- Keeps rain, clippings and hands off a belt-driven generator on a mower, and lets its heat out: roughly 200 W at full output.
- Datum: generator axis and the top of its mount; x forward.
- Generator: 140 mm high, 134 across its fins. It slides 19 forward and 25 back to set the belt.
- Its 13 mm lead leaves the top, rises about 70 mm and goes out to the rear.
- Mount: vertical side faces 276 mm apart, each with M6 nuts at x −49 and +51, 20 below the top.
- Neighbours, with the mower's deck raised: a fuel tank at x +85, which starts 120 above the mount, and under it the engine's round crankcase, 196 across, from x +123; a wall at x −99, which starts 100 above the mount; and on each side the end of a drive motor, 84 across, 147 from the middle, at x +43 and 150 above the mount. Up to 300 mm of height is free.
- Generator, mount, engine and tank ride on the deck; wall and drive motors are on the frame. To mow, the deck goes up to 86 down and 68 forward, away from the wall.
- Engine vibration. 500 a year.

The generator has to slide and its lead has to leave rearward, so I make the cover a hood over the mount, with a steel plate at the front and a rubber sheet at the rear. It is 2 mm DC01, laser-cut, and folded four times at 45 degrees and, for the rear lips, three times at 90. The front plate is welded on, and the whole is powder coated. The sloped eaves shed water and stiffen the top.

The inner faces are 276 mm apart and lie flat on the mount, with two M6 bolts a side. The cover is 142 mm long, from x −69 to +73, which leaves 12 mm to the tank and, with the deck raised, 30 mm to the wall. The drive motors are 7 mm from its sides. Its roof is 255 mm above the mount, so the lead can turn over the generator without touching it.

Each side has 12 upright slots, 80 × 8 mm, about 7,500 mm² a side. At 8 mm they admit no more than a fingertip, and the generator is about 70 mm behind them. Warm air also leaves through the holes in the rear sheet.

An open front would let a hand in under the tank, where 107 mm is free between the cover's corner and the crankcase. The front plate closes it down to 2 mm above the mount. Low in the plate, below the tank, are eight more slots of 80 × 8 mm, about 5,000 mm². They are to both sides of the generator, which is 20 mm behind them. At the datum the generator is 4 mm behind the plate. It goes further forward than that only to take the belt, with the cover off.

An open rear would keep neither rain nor hands off. A generator set fully back sticks out 23 mm, and with the deck lowered the gap to the wall grows to 98 mm, which lets a hand in. With the deck raised, only 7 mm is left between that generator and the wall, too little for a steel end, so a 3 mm EPDM sheet, cut to the cover's outline, closes this one. It is bolted, with 18 mm washers, to nine M6 clinch nuts in 20 mm lips on the roof and sides. It reaches 38 mm below the mount's top, almost to the deck, so the mount's end stops a hand that pushes its lower edge in. Over the generator each half of it stretches from 129 to √(129² + 23²) = 131 mm, under 2%, and 4 mm is left to the wall. It has 150 holes of 8 mm, about 7,500 mm², none of them where the generator can touch it, and a slit from its top edge for the lead. Before the cover comes off, the sheet is unbolted, with the deck lowered.

Under its top the mount is open at the rear as well, 268 × 36 mm, and the generator's pulley comes within 9 mm of that opening. Rubber is no guard for a running belt, so the mount's designer is asked for a 2 mm steel plate across it.

With the ends no longer open, the generator's temperature at full output has to be measured, also where it touches the rubber, which stands about 120 °C.

The model, in CadQuery:

```python
"""Generator cover. The origin is on the blade's axis at ground level, z up; the brief's datum is at x -221, z 215."""

from math import sqrt
import cadquery as cq

SHEET = 2
CLEAR = {4: 4.5, 5: 5.5, 6: 6.6, 8: 9, 10: 11, 16: 17.5}  # clearance holes by thread
DECK_TOP = 175
MOUNT_X = (-290, 130)
MOUNT_HALF = 138
MOUNT_H = 40
COVER_X, COVER_TOP, COVER_EAVE, COVER_SCREWS = (MOUNT_X[0], -150), 470, 20, (-270, -170)
COVER_SCREW_Z = DECK_TOP + MOUNT_H / 2
LIP, LIP_HOLE_IN, CLINCH_HOLE = 20, 11, 8.7  # rear lips, with self-clinching nuts M6 for the rubber sheet
ROOF_LIP_HALF, SIDE_LIP = 110, (220, 440)  # the side lips end above the mount
FRONT_FOOT = DECK_TOP + MOUNT_H + 2
FRONT_SLOTS = [(s * y, 280) for s in (-1, 1) for y in (55, 75, 95, 115)]  # beside the generator, below the tank

half, low = MOUNT_HALF + SHEET, COVER_SCREW_Z - 10
rear, front = COVER_X
bend = rear + 2 * SHEET  # between the lips the sheet is cut back to their bends
lip_holes = [(y, COVER_TOP - LIP_HOLE_IN) for y in (-95, 0, 95)] + [(s * (half - LIP_HOLE_IN), z) for s in (-1, 1) for z in (232, 331, 430)]


def hood(x, length, foot, inset=0):
    """A block with the cover's outline, inset at the sides, eaves and roof, that starts at x and stands on z = foot."""
    y, top = half - inset, COVER_TOP - inset
    eave = COVER_EAVE - inset * (2 - sqrt(2))
    points = [(y, foot), (y, top - eave), (y - eave, top), (eave - y, top), (-y, top - eave), (-y, foot)]
    return cq.Workplane("YZ", origin=(x, 0, 0)).polyline(points).close().extrude(length)


def lip(plane, edge):
    """The section of a rear lip, bent from the sheet whose outside is at edge."""
    return (
        plane.moveTo(bend + 10, edge)
        .lineTo(bend, edge)
        .tangentArcPoint((rear, edge - 2 * SHEET), relative=False)
        .lineTo(rear, edge - LIP)
        .lineTo(rear + SHEET, edge - LIP)
        .lineTo(rear + SHEET, edge - 2 * SHEET)
        .tangentArcPoint((bend, edge - SHEET), relative=False)
        .lineTo(bend + 10, edge - SHEET)
        .close()
    )


bends = "|X and (not <Z)"
outside = hood(bend, front - bend, low).edges(bends).fillet(2 * SHEET)
inside = hood(bend, front - bend, low, SHEET).edges(bends).fillet(SHEET)
cover = outside.cut(inside)

# the roof's lip
cover = cover.union(lip(cq.Workplane("XZ"), COVER_TOP).extrude(ROOF_LIP_HALF, both=True))

# the sides' lips
side_lip = lip(cq.Workplane("XY", origin=(0, 0, SIDE_LIP[0])), half).extrude(SIDE_LIP[1] - SIDE_LIP[0])
cover = cover.union(side_lip).union(side_lip.mirror("XZ"))

cover = cover.cut(
    cq.Workplane("YZ", origin=(rear, 0, 0)).pushPoints(lip_holes).circle(CLINCH_HOLE / 2).extrude(SHEET)
)

# the front plate covers half the sheet's edge, which leaves a step for the weld
front_plate = hood(front, SHEET, FRONT_FOOT, SHEET / 2).cut(
    cq.Workplane("YZ", origin=(front, 0, 0)).pushPoints(FRONT_SLOTS).slot2D(80, 8, 90).extrude(SHEET)
)
cover = cover.union(front_plate)

screw_holes = (
    cq.Workplane("XZ")
    .pushPoints([(x, COVER_SCREW_Z) for x in COVER_SCREWS])
    .circle(CLEAR[6] / 2)
    .extrude(half, both=True)
)
side_slots = (
    cq.Workplane("XZ", origin=(sum(COVER_X) / 2, 0, 330))
    .rarray(20, 95, 6, 2)
    .slot2D(80, 8, 90)
    .extrude(half, both=True)
)

result = cover.cut(screw_holes).cut(side_slots)
```
